- Stops dust and spray from entering the room of two small motors in a robot's forearm, behind a sheet-metal guard.
- Datum: the centre of a 22 mm plastic tube that leaves the room through its mouth.
- Mouth: as-cast walls, 100 mm wide, from 36 to 39 mm below the centre, where the floor slopes, to 78 mm above.
- Depth: the nearer motor, at the end of its adjustment, comes within 10 mm of the guard.
- The tube is pushed in after the mouth is closed.
- The guard takes the heat and most of the spatter; 0 to 45 °C behind it. It ends 30 mm below the centre, so a slit of about 4 mm stays open above the floor, and stray spatter can reach the seal there.
- Must come out by hand for service.
- 400 a year.

The walls are rough castings, so the seal must yield to them. Closed-cell foam does that and does not soak up water. Stray spatter can reach its lower edge through the slit under the guard, so it has to be chloroprene foam of a self-extinguishing grade. It is held by its own squeeze and pulls out by hand.

The blank is 102 mm wide and 119 mm high, from 40 mm below the tube's centre to 79 mm above. It is therefore pressed by about 1 mm at the sides and top, and by 1 to 4 mm at the sloping floor. The hole is 21 mm for the 22 mm tube, which grips it lightly and still lets the tube slide through.

At 8 mm thick it fits the 10 mm left between guard and motor. The outline is a rectangle with 2 mm corners, cut from sheet with a plotter's knife, so no cutting die has to be paid for. It must not be laser-cut, which frees hydrogen chloride from this foam.

The model, in CadQuery:

```python
"""Guard seal. x runs along the tube's centre and z points up; the face toward the motors lies at x = 378."""

import cadquery as cq

ROOT_Y = 50
CROTCH_X = 380
LINER_D = 22
FOAM_X, FOAM_T = CROTCH_X - 2, 8  # it stops the mouth of the motor box, behind the guard
FOAM_Z0, FOAM_Z1, FOAM_R = -40, 79, 2

foam = (
    cq.Workplane("XY", origin=(FOAM_X, 0, FOAM_Z0))
    .box(FOAM_T, 2 * (ROOT_Y + 1), FOAM_Z1 - FOAM_Z0, centered=(False, True, False))
    .edges("|X")
    .fillet(FOAM_R)
)
bore = cq.Workplane("YZ", origin=(FOAM_X, 0, 0)).circle((LINER_D - 1) / 2).extrude(FOAM_T)

result = foam.cut(bore)
```
